The moving rod of a nitrogen gas spring lifts strip in a press tool. Gas surrounds its inner end and pushes it out. The datum is the plane where the tube's stop cone, at 59° to the axis, is 8.1 mm across; plus is outward.

- The stop cone narrows to a 6.6 mm lip, which runs to +4.7.
- Rod seal for 6 f7 from +5 to +8, back-up ring bored 6.03 to +9.2, dry bush bored 6 to +15.2, wiper to +18.3.
- The body's front face is at +23.5. The tip must stand 23 mm beyond it, and strip slides across the tip.
- Behind the stop: 8.3 bore to -0.7, then 8.5 H7, with a fixed plug at -29. The rod needs 24 mm of travel.
- A split guide ring, 5.5 bore, 8.46 outside and 2.4 wide, must ride on the inner end. Gas must pass through its gap.
- The chamber is short of gas volume.
- Loads: 1,350 N along the axis; 1.6 m/s; a blow of about 0.3 J on the stop if suddenly released.
- 10,000 a year.

Seal life depends on this surface, so the rod is 42CrMo4, turned, ground to size, nitrided, then only lapped and polished. The shank finishes at 5.98 mm. Its end is a half-round dome, which lets strip slide over it and enters the seal without an edge.

The inner end may be 5 mm long: 29 mm to the plug less 24 mm of travel. Into that go a collar 1.7 mm thick and 8.1 mm across, a 2.5 mm groove for the guide ring and a 0.8 mm heel. The collar's front is a 59° cone that matches the stop and bears on about 17 mm². A 0.6 mm fillet eases the corner where the collar meets the 5.9 mm neck. The neck ends at +2.5, so the seal at +5 always runs on the ground shank.

A 0.4 mm chamfer on the collar leads gas to the ring's gap. A 3 mm hole, 16 mm deep, adds 0.11 cm³ of gas room and still leaves 1.25 mm of wall under the groove.

The part in build123d (millimetres):

```python
"""Rod. Origin: the rim of the collar's stop cone."""

from math import radians, tan
from build123d import *

HEAD_L = 35
TUBE_L = 34
ROD_D, STROKE, RESERVE = 6, 22, 1  # the tip stands proud by the reserve at full stroke
BODY_L, STAND_OUT = TUBE_L + HEAD_L, STROKE + RESERVE
RUN = 0.02
BREAK = 0.2
LEAD_ANGLE = 25
POINT_ANGLE = 59  # half of a drill's point
STOP_Z = 45.5
COLLAR_D, COLLAR_T, COLLAR_CHAMFER, HEEL_D, HEEL_T = 8.1, 1.7, 0.4, 7.6, 0.8
BAND_BORE = 5.5
BAND_W = 2.4
BAND_SIDE_PLAY = 0.1
COLLAR_L = COLLAR_T + BAND_W + BAND_SIDE_PLAY + HEEL_T
UNDERCUT_D, UNDERCUT_L, UNDERCUT_R = 5.9, 2.5, 0.6
HOLLOW_D, HOLLOW_L = 3, 16  # more room for gas
ROD_L = BODY_L + STAND_OUT - STOP_Z  # collar to tip
CUT = Mode.SUBTRACT


def disc(d, z0, z1, mode=Mode.ADD):
    """A round step of diameter d between two heights."""
    with Locations((0, 0, (z0 + z1) / 2)):
        Cylinder(d / 2, abs(z1 - z0), mode=mode)


def rim(piece, d, z):
    """The round edge of diameter d at height z."""
    return [e for e in piece.edges().filter_by(GeomType.CIRCLE) if abs(2 * e.radius - d) + abs(e.arc_center.Z - z) < 0.001]


def lead(large, small, angle=LEAD_ANGLE):
    """Length of a cone from one diameter to the other, at that angle to the axis."""
    return (large - small) / 2 / tan(radians(angle))


def taper(large, small, z, angle=LEAD_ANGLE, mode=CUT, way=1):
    """That cone, narrowing from height z: upward, or downward if way is -1."""
    with Locations(Location((0, 0, z), (0 if way > 0 else 180, 0, 0))):
        Cone(large / 2, small / 2, lead(large, small, angle), align=(Align.CENTER, Align.CENTER, Align.MIN), mode=mode)


r, neck, root = (ROD_D - RUN) / 2, UNDERCUT_D / 2, lead(COLLAR_D, UNDERCUT_D, POINT_ANGLE)
with BuildPart() as rod:
    with BuildSketch(Plane.XZ) as section:
        with BuildLine():
            Polyline((0, ROD_L), (0, -COLLAR_T), (COLLAR_D / 2, -COLLAR_T), (COLLAR_D / 2, 0), (neck, root),
                     (neck, UNDERCUT_L - lead(2 * r, UNDERCUT_D)), (r, UNDERCUT_L), (r, ROD_L - r))
            CenterArc((0, ROD_L - r), r, 0, 90)
        make_face()
        fillet(section.vertices().sort_by_distance((neck, root, 0))[0], UNDERCUT_R)
    revolve(axis=Axis.Z)
    disc(BAND_BORE, -COLLAR_L, -COLLAR_T)  # groove for the guide ring
    disc(HEEL_D, -COLLAR_L, HEEL_T - COLLAR_L)
    chamfer(rim(rod, COLLAR_D, -COLLAR_T), COLLAR_CHAMFER)  # leads the gas round to the ring's gap
    chamfer(rim(rod, HEEL_D, -COLLAR_L), BREAK)
    disc(HOLLOW_D, -COLLAR_L, HOLLOW_L - COLLAR_L, CUT)
    taper(HOLLOW_D, 0, HOLLOW_L - COLLAR_L, POINT_ANGLE)

result = rod.part
```
